A floor-standing machine rests on a welded base of 50 × 50 × 5 mm mild steel tube. Near the middle of each side, a levelling foot must be joined to the base. Datum: the foot's vertical axis, at the level of the tubes' undersides, 112 mm above the floor.

- Side rail: runs front to rear, inner face 20 mm outboard of the axis, outer face 70 mm.
- Cross rail: butts against the side rail, its faces 55 and 105 mm in front of the axis. Both undersides are level.
- Foot: M16 stud, height-adjustable and locked by a nut from below. Its tip may stand 23 mm above the datum.
- Load: 4.7 kN upward, when this foot alone carries one side of a 950 kg machine.
- Nothing may stand out beyond the side rail.
- The other side of the base is a mirror image.
- Indoor clean room; 24 a year.

The foot stands in the corner between two tubes, so the piece is a flat plate under both. I laser-cut it from 15 mm S235, tap it M16, weld it to the rails and powder-coat it with the base.

It measures 100 × 148 mm. It ends flush with the side rail's outer face and runs 15 mm past the cross rail, which leaves a ledge for a weld there. The stud passes 12 mm clear of the side rail, so it can rise beside the tubes.

The load acts 20 mm from the side rail: 4,700 × 20 = 94,000 N·mm. Counting only the 83 mm of plate behind the cross rail, the section modulus is 83 × 15²/6 = 3,110 mm³, and the stress 30 MPa. S235 yields at 235 MPa. The 15 mm also gives the M16 thread 7.5 turns.

The plate is flat and the thread goes right through, so the same piece turned over fits the other side.

The model, in CadQuery:

```python
"""Mid foot plate.

The origin is on the foot's axis at half the plate's thickness, 7.5 mm below the datum.
x points outboard, y to the machine's rear.
"""

import cadquery as cq

FOOT_PLATE_T = 15
FOOT_INSET = 70
MID_PLATE_XY = ((-30, FOOT_INSET), (-120, 28))

(x0, x1), (y0, y1) = MID_PLATE_XY

plate = (
    cq.Workplane("XY", origin=(x0, y0, 0))
    .box(x1 - x0, y1 - y0, FOOT_PLATE_T, centered=(False, False, True))
    .edges("|Z")
    .fillet(4)
    .faces(">Z")
    .workplane(origin=(0, 0, 0))
    .hole(16)  # M16 for the foot
)

result = plate
```
